A narrow strap under tension would cut into the wearer's right side. This part lies between the strap and a soft foam pad and spreads the pressure. Datum: the seat of the strap's ladder lock, with distances measured forward along the strap.

- The strap is 25 mm wide and pulls up to 200 N.
- The lock is 34 mm wide and reaches from 8 mm behind the datum to 28 mm ahead.
- The strap runs straight for 57 mm, then rounds the ribs until about 123 mm. Its curve there has a radius of 130 mm along the strap. Further on it bends again onto the chest.
- Pressure on the ribs: 30 kPa at most.
- The foam pad runs from 26 mm behind to 306 mm ahead. It is 38 mm wide up to 32 mm ahead, and 60 mm from 62 mm on.
- The part is sewn to the pad, to the strap's tab just behind the lock, and to a keeper that bridges the strap at 73 mm. Its front end lies free inside the chest panel, which there comes between it and the strap.
- The part must flex with breathing and stand sweat.
- 300 a year.

Pressure sets the width. At 200 N on a 130 mm radius, 30 kPa needs 200 / (30,000 × 0.130) = 51 mm. The stiffener is 57 mm wide there, which gives 27 kPa and leaves 1.5 mm of foam proud on each side, so no plastic edge meets the ribs.

Round the lock the strap runs straight and hardly presses inward. There 35 mm is enough to carry the 34 mm lock. The outline widens between 32 and 62 mm, where the strap comes to the curve. The whole piece is about 330 mm long, and its front corners are rounded at 24 mm.

Impact polypropylene, 1 mm thick, bends round the ribs by hand, flexes with breathing and can be sewn through. Laser cutting suits the changing width and needs no tool.

The model, in build123d:

```python
"""Right stay stiffener."""

import functools
import math
from collections import namedtuple
from itertools import takewhile
from build123d import *

CLOTH, LINING = 0.5, 0.3  # 600D polyester shell; lining of 210D polyester or mesh
COVERS = CLOTH + LINING
TAPE = 0.4  # edge binding; what crosses a bound edge lies this far above the shell
PLATE = 1
BAR = 3
BACK_FOAM = BAR
CHEST_FOAM = 2
BACK_AT = (-250, 781, 14)  # x, z and slope of the back, between the shoulder blades
NAPE_ROWS = [(0, 0), (32, 0, 80), (160, -68)]
CHEST_AT = (-320, 481, 175)
CHEST_HALF = 174
CHEST_ROWS = [(0, 0), (45, 0, 130), (CHEST_HALF, -52, 70), (CHEST_HALF, -200)]
STAY_ROOT, STAY_KNUCKLE = (110, 0, 12), (-110, 110)
STAY_PAD_FOLD, STAY_PAD_SINK = 76, 2  # the stay's pad passes inside the chest panel
BACK_PAD_HALF = [(50, -108, 30), (112, -120, 20), (114, 60, 200), (100, 235, 12)]
STAY_START, STAY_SLANT = (50, 221), -23  # where a stay's tab starts on the back, and how it climbs toward the chest
STAY_LOCK_AT = 42
STAY_PAD_HALF = [(-26, 19, 8), (32, 19, 40), (62, 30, 30), (306, 30, 24)]  # from the lock on; narrow where the stay runs straight
STAY_PAD_RIM = 1.5
FAR = 1500  # more than any pattern is long
Fold = namedtuple("Fold", "flat start width angle radius")  # where it begins in the pattern and in space; angle and radius are positive away from the wearer
Panel = namedtuple("Panel", "form outline foam")  # lining, foam and shell of one outline, bound round the edge


def arc(radius, angle):
    """The step along an arc that leaves along X and curls toward Z."""
    return Pos(radius * math.sin(angle), 0, radius * (1 - math.cos(angle))) * Rot(0, -math.degrees(angle), 0)


def across(plane):
    """The same place on the wearer's other side."""
    return Plane(*((p.X, -p.Y, p.Z) for p in (plane.origin, plane.x_dir, plane.z_dir)))


class Run:
    """Flat facets in a row, each with X along the run and Z away from the wearer, and the radii of the folds between them."""

    def __init__(self, facets, radii):
        self.facets, self.radii = list(facets), list(radii)
        self.turns = [math.copysign(1, b.x_dir.dot(a.z_dir)) for a, b in zip(self.facets, self.facets[1:])]

    def __getitem__(self, span):
        first, last, _ = span.indices(len(self.facets))
        return Run(self.facets[first:last], self.radii[first:last - 1])

    def then(self, radius, run):
        return Run(self.facets + run.facets, [*self.radii, radius, *run.radii])

    def raised(self, lift):
        return Run([f.offset(lift) for f in self.facets], [r - turn * lift for r, turn in zip(self.radii, self.turns)])

    def backward(self, face=1):
        """The other way along; face -1 turns the cloth over, as in a strap that doubles back."""
        return Run([Plane(f.origin, -f.x_dir, f.z_dir * face) for f in self.facets[::-1]], self.radii[::-1])

    def mirrored(self):
        return Run(map(across, self.facets), self.radii)

    def moved(self, place):
        return Run([Plane(place * f.location) for f in self.facets], self.radii)


def profile(plane, rows):
    """A run through rows (x, y, fold radius) of a plane; the wearer is on its right hand."""
    ways = [(Vector(a[:2]), (Vector(b[:2]) - Vector(a[:2])).normalized()) for a, b in zip(rows, rows[1:])]
    facets = [Plane(plane.from_local_coords(at), plane.x_dir * way.X + plane.y_dir * way.Y, plane.y_dir * way.X - plane.x_dir * way.Y) for at, way in ways]
    return Run(facets, [row[2] for row in rows[1:-1]])


def upright(facet):
    """The plane of a profile that starts along a facet."""
    return Plane(facet.origin, facet.x_dir, -facet.y_dir)


def crosswise(x, z, slope):
    """A facet on the wearer's middle plane that runs to his left; its normal leans back from the vertical by slope."""
    return Plane((x, 0, z), (0, -1, 0), (math.sin(math.radians(slope)), 0, math.cos(math.radians(slope))))


def lengthwise(facet, way):
    """The same facet, run toward the feet (1) or the head (-1) on the back, and the other way round on the chest."""
    return Plane(facet.origin, facet.y_dir * way, facet.z_dir)


def alone(facet):
    return Run([facet], [])


class Form:
    """The surface that a piece lies on: runs that branch from one facet. That facet is the piece's XY plane, and the flat pattern's."""

    def __init__(self, *runs):
        self.place, self.arms = runs[0].facets[0], []
        for run in runs:
            self.arms.append([])
            for before, after, radius, turn in zip(run.facets, run.facets[1:], run.radii, run.turns):
                along = (before.z_dir * after.z_dir.dot(before.z_dir) - after.z_dir).normalized() * turn
                angle = math.radians(before.z_dir.get_angle(after.z_dir))
                corner = before.origin + along * ((after.origin - before.origin).dot(after.z_dir) / along.dot(after.z_dir))
                start = Plane(corner - along * (radius * math.tan(angle / 2)), along, before.z_dir)
                self.arms[-1].append((self.place.location.inverse() * start.location, turn * angle, turn * radius))

    @functools.cache
    def unrolled(self, lift):
        """The folds of each arm, for the layer that lies lift above the form."""
        arms = []
        for arm in self.arms:
            folds, flat, space = [], Location(), Pos(0, 0, lift)
            for start, angle, radius in arm:
                start, radius = start * Pos(0, 0, lift), radius - lift
                flat = flat * space.inverse() * start
                folds.append(Fold(flat, start, angle * radius, angle, radius))
                flat, space = flat * Pos(angle * radius, 0), start * arc(radius, angle)
            arms.append(folds)
        return arms

    def past(self, u, v, lift):
        """The last fold that a point of the pattern has entered (arm and number), and the point as seen from there."""
        for a, folds in enumerate(self.unrolled(lift)):
            spots = list(takewhile(lambda p: p.X > 0, ((f.flat.inverse() * Pos(u, v)).position for f in folds)))
            if spots:
                return a, len(spots) - 1, spots[-1]
        return None

    def frame(self, u, v, lift=0):
        """Where a point of the pattern comes to lie, with the pattern's own directions."""
        if not (found := self.past(u, v, lift)):
            return Pos(u, v, lift)
        a, k, spot = found
        fold = self.unrolled(lift)[a][k]
        rolled = min(spot.X, fold.width)
        return fold.start * arc(fold.radius, rolled / fold.radius) * Pos(spot.X - rolled, spot.Y) * Rot(*fold.flat.inverse().orientation)

    def graded(self, u, v, lift):
        """A point of the form's pattern in the pattern of an outer layer, which is longer round each fold."""
        if not (found := self.past(u, v, 0)):
            return u, v
        a, k, spot = found
        inner, outer = self.unrolled(0)[a][k], self.unrolled(lift)[a][k]
        spot = (outer.flat * Pos(spot.X + min(spot.X / inner.width, 1) * (outer.width - inner.width), spot.Y)).position
        return spot.X, spot.Y

    def wrap(self, pattern, lift, thick):
        """The flat pattern as a sheet that lies on the form, from lift to lift + thick."""
        laid, base = [], pattern.faces()
        for folds in self.unrolled(lift + thick / 2):
            rest, flat_to_space = base, None
            for fold in folds:
                before, inside, rest = (strip(rest, fold.flat, *span) for span in ((-FAR, 0), (0, fold.width), (fold.width, FAR)))
                if flat_to_space is None:
                    base = before
                else:
                    laid += [(face.moved(flat_to_space), flat_to_space) for face in before]
                laid += [item for face in inside for item in rolled_up(face.moved(fold.flat.inverse()), fold, thick)]
                flat_to_space = fold.start * arc(fold.radius, fold.angle) * Pos(-fold.width, 0, -thick / 2) * fold.flat.inverse()
            laid += [(face.moved(flat_to_space), flat_to_space) for face in rest if folds]
        laid += [(face.moved(Pos(0, 0, lift)), Location()) for face in base]
        underside = Shell([face for face, _ in laid])
        probe = underside.faces()[0]
        outward = Plane(min(laid, key=lambda item: (item[0].center() - probe.center()).length)[1]).z_dir
        return Solid.thicken(underside, math.copysign(thick, probe.normal_at().dot(outward)))


def strip(faces, flat, x0, x1):
    """What lies of these faces between two lines along a fold."""
    window = Face.make_rect(x1 - x0, 2 * FAR).moved(flat * Pos((x0 + x1) / 2, 0))
    return [part for face in faces for part in face.intersect(window) or [] if isinstance(part, Face) and part.area > 1e-4]


def rolled_up(face, fold, thick):
    """A strip of the pattern on the cylinder of its fold: the cylinder is trimmed by the strip as it is seen from above."""
    radius = fold.radius + thick / 2

    def seen(wire):
        spots = [[Vector(radius * math.sin((p.X / fold.width - 0.5) * fold.angle), p.Y) for p in e.positions([k / 12 for k in range(13)])] for e in wire.edges()]
        square = [min(max(p.X for p in s) - min(p.X for p in s), max(p.Y for p in s) - min(p.Y for p in s)) < 1e-6 for s in spots]
        return Wire([Edge.make_line(s[0], s[-1]) if line else Edge.make_spline(s, parameters=list(range(13))) for s, line in zip(spots, square)])

    cutter = Solid.extrude(Face(seen(face.outer_wire()), [seen(w) for w in face.inner_wires()]).moved(Pos(0, 0, -abs(radius))), (0, 0, 2 * abs(radius)))
    axis = Axis((0, 0, radius), (0, 1, 0))
    cylinder = Face.revolve(Edge.make_line((0, -FAR), (0, FAR)).rotate(axis, -70), 140, axis)
    middle = fold.start * Pos(0, 0, -thick / 2) * arc(radius, fold.angle / 2)
    return [(part.moved(middle), middle) for part in cylinder.intersect(cutter).faces()]


def both_halves(rows):
    """An outline from its left half."""
    return [*rows, *((-u, v, r) for u, v, r in rows[::-1])]


def both_edges(rows):
    """The outline of a piece that is the same to each side of its length, from one edge."""
    return [*rows, *((u, -v, r) for u, v, r in rows[::-1])]


def flat_pattern(form, outline, lift, slots=()):
    """The outline, rows of (u, v, corner radius), as it is cut for the layer at lift; slots are (u, v, length, width, angle)."""
    corners = [(form.graded(u, v, lift), radius) for u, v, radius in outline]
    with BuildSketch(mode=Mode.PRIVATE) as pattern:
        with BuildLine():
            Polyline([spot for spot, _ in corners], close=True)
        make_face()
        for spot, radius in corners:
            if radius:
                fillet(pattern.vertices().sort_by_distance(spot)[0], radius)
        for u, v, length, width, angle in slots:
            with Locations(form.graded(u, v, lift)):
                SlotOverall(length, width, rotation=angle, mode=Mode.SUBTRACT)
    return pattern.sketch


def ply(form, outline, lift, thick, slots=()):
    """One layer of cloth, foam or plastic: cut flat and laid on its form."""
    pattern = flat_pattern(form, outline, lift + thick / 2, slots)
    with BuildPart() as layer:
        add(form.wrap(pattern, lift, thick), clean=False)
    part = layer.part
    part.cut_from = (pattern, form, lift, thick, 1)
    return part


def depth(panel):
    return panel.foam + COVERS


def fold_end(form, number, lift, arm=0):
    """How far along a straight strap, in its own pattern, a fold of one of its arms ends."""
    fold = form.unrolled(lift)[arm][number]
    here, further = ((fold.flat.inverse() * Pos(u, 0)).position.X for u in (0, 1))
    return (fold.width - here) / (further - here)


def starting(seat, run):
    """The run for a straight strap that lies along a seat on its first facet, and crosses its folds aslant."""
    return Run([seat, *run.facets[1:]], run.radii)


def slanted(run, u, v, angle):
    return starting(Plane(run.facets[0].location * Pos(u, v) * Rot(0, 0, angle)), run)


def seat_past(run, number, along):
    """The place on a straight strap that lies so far past one of its folds."""
    form = Form(run)
    return Plane(form.place.location * form.frame(fold_end(form, number, 0) + along, 0))


BACK = crosswise(*BACK_AT)
NAPE = profile(upright(lengthwise(BACK, -1)), NAPE_ROWS)
BACK_PAD = Panel(Form(alone(BACK), NAPE), both_halves(BACK_PAD_HALF), BACK_FOAM + PLATE)
ON_BACK = depth(BACK_PAD) + TAPE
CHEST = profile(upright(crosswise(*CHEST_AT)), CHEST_ROWS)
ON_CHEST = CHEST_FOAM + COVERS + TAPE
FLANK = profile(upright(BACK.offset(ON_BACK)), [(0, 0), STAY_ROOT, (CHEST_HALF + ON_CHEST, *STAY_KNUCKLE), (CHEST_HALF + ON_CHEST, -FAR)])
FLANK = slanted(FLANK.then(CHEST_ROWS[2][2] + ON_CHEST, CHEST[1:2].raised(ON_CHEST).backward()), *STAY_START, STAY_SLANT)
STAY_SEAT = seat_past(FLANK, 0, STAY_LOCK_AT)
PAST_LOCK = starting(STAY_SEAT, FLANK[1:])
STAY_PAD = Form(PAST_LOCK[:2].then(STAY_PAD_FOLD, CHEST[1:2].raised(-STAY_PAD_SINK).backward()))


@functools.cache
def make_left_stay_stiffener():
    """Spreads the pressure of the stay (the strap) over the width of the pad: 15 kPa on the ribs with the wearer half bent, as modelled, and 27 kPa at full bend, where the stay pulls 200 N."""
    rim = [(u - math.copysign(STAY_PAD_RIM, u) * (k in (0, len(STAY_PAD_HALF) - 1)), v - STAY_PAD_RIM, r) for k, (u, v, r) in enumerate(STAY_PAD_HALF)]
    return ply(STAY_PAD, both_edges(rim), -PLATE, PLATE)


part = make_left_stay_stiffener()

with BuildPart() as twin:
    add(mirror(part, Plane.XZ, mode=Mode.PRIVATE), clean=False)
mirrored = twin.part
if hasattr(part, "cut_from"):
    mirrored.cut_from = (*part.cut_from[:4], -1)

result = mirrored
```
